Behind a meter's window sits a round board with a display and three touch-free keys. Your part covers the board and frames both. Datum: board centre, top face.
- The board is 112 mm across, with four M4 screws on a 101 mm circle at 45°.
- The LCD, 42 x 58 x 8.5 mm, is centred at x -7. Leave 30 x 52 mm of view, centred at x -4.
- The keys are at x 23, y -19, 0 and 19. Each has an infrared emitter and a receiver, 2.5 mm either side of its centre in y. A finger on the glass reflects the light; none may pass straight across.
- The glass starts 12.95 mm up. A snap ring with a 108.6 mm opening starts 9.4 mm up, above the screws.

It may get as warm as 74 °C. We build 3,000 a year.

The keys decide the shape. Each has a 7.5 mm hole with a 1 mm web across its middle, which stands between emitter and receiver. The web ends 0.75 mm under the glass, so little stray light gets over it, and the glass never presses on it. Below, it reaches 9.5 mm down from the underside of the hood, to 0.2 mm above the board. A web only 6 mm deep would leave a gap of 3.7 mm, through which light could pass straight across from emitter to receiver. The 0.2 mm lets the flange, not the web, rest on the board, and is lower than the chips of emitter and receiver sit in their packages.

Around that, the part is a shallow hood, 91 mm across and 11.7 mm high. It clears the LCD by 1.2 mm and passes inside the snap ring. The keys sit on raised pads, 16 mm square, so the user can see where to point. A 2 mm flange runs out to the board's edge, and the four screws go through it.

Black, flame-retardant PC-ABS blocks the light and stands the warmth. It is injection-moulded with even 2 mm walls and draft on the hood, openings and webs, and gated on the flange's rim.

The model, in CadQuery:

```python
"""Bezel."""

import cadquery as cq

POST_R = 50.5
BOARD_R = 56
BEZEL_R, BEZEL_H, BEZEL_WALL = 45.5, 11.7, 2
SCREEN = (30, 52)
SCREEN_X = -4
KEYS_X, KEY_PITCH, KEY_PAD, KEY_HOLE = 23, 19, 16, 7.5
BAFFLE = (9, 1)
KEYS = [(KEYS_X, k * KEY_PITCH) for k in (-1, 0, 1)]


def revolved(profile):
    return cq.Workplane("XZ").polyline(profile).close().revolve(360, (0, 0), (0, 1))


def level(z):
    return cq.Workplane("XY", origin=(0, 0, z))


def bezel_core():
    r, under = BEZEL_R - BEZEL_WALL, BEZEL_H - BEZEL_WALL
    core = revolved([(0, 0), (r, 0), (r - 0.3, under), (0, under)])
    core = core.faces(">Z").edges().fillet(0.8)
    baffles = level(under).pushPoints(KEYS).rect(*BAFFLE).extrude(0.2 - under, taper=0.7)  # to 0.2 above the board
    return core.cut(baffles)


w = BEZEL_WALL
bezel = revolved([(0, BEZEL_H), (BEZEL_R - 0.3, BEZEL_H), (BEZEL_R, w), (BOARD_R, w), (BOARD_R, 0), (0, 0)])
bezel = bezel.edges(cq.selectors.RadiusNthSelector(1)).fillet(0.5)  # foot of the wall
bezel = bezel.faces(">Z").edges().fillet(2)
bezel = bezel.cut(bezel_core())

pads = cq.Sketch().push(KEYS).rect(KEY_PAD, KEY_PAD).reset().vertices().fillet(1.5).reset()
bezel = bezel.union(level(BEZEL_H).placeSketch(pads).extrude(0.5, taper=5))

screen = cq.Sketch().push([(SCREEN_X, 0)]).rect(*SCREEN).reset().vertices().fillet(1.5).reset()
bezel = bezel.cut(level(BEZEL_H + 1).placeSketch(screen).extrude(-w - 1, taper=2))
bezel = bezel.cut(level(BEZEL_H + 1).pushPoints(KEYS).circle(KEY_HOLE / 2).extrude(-w - 1, taper=2))

bezel = bezel.union(level(BEZEL_H - w).pushPoints(KEYS).rect(*BAFFLE).extrude(w + 0.5, taper=1))

# the display fits in quarter turns
bezel = bezel.cut(cq.Workplane("XY").polarArray(POST_R, 45, 360, 4).circle(2.25).extrude(w))

result = bezel
```
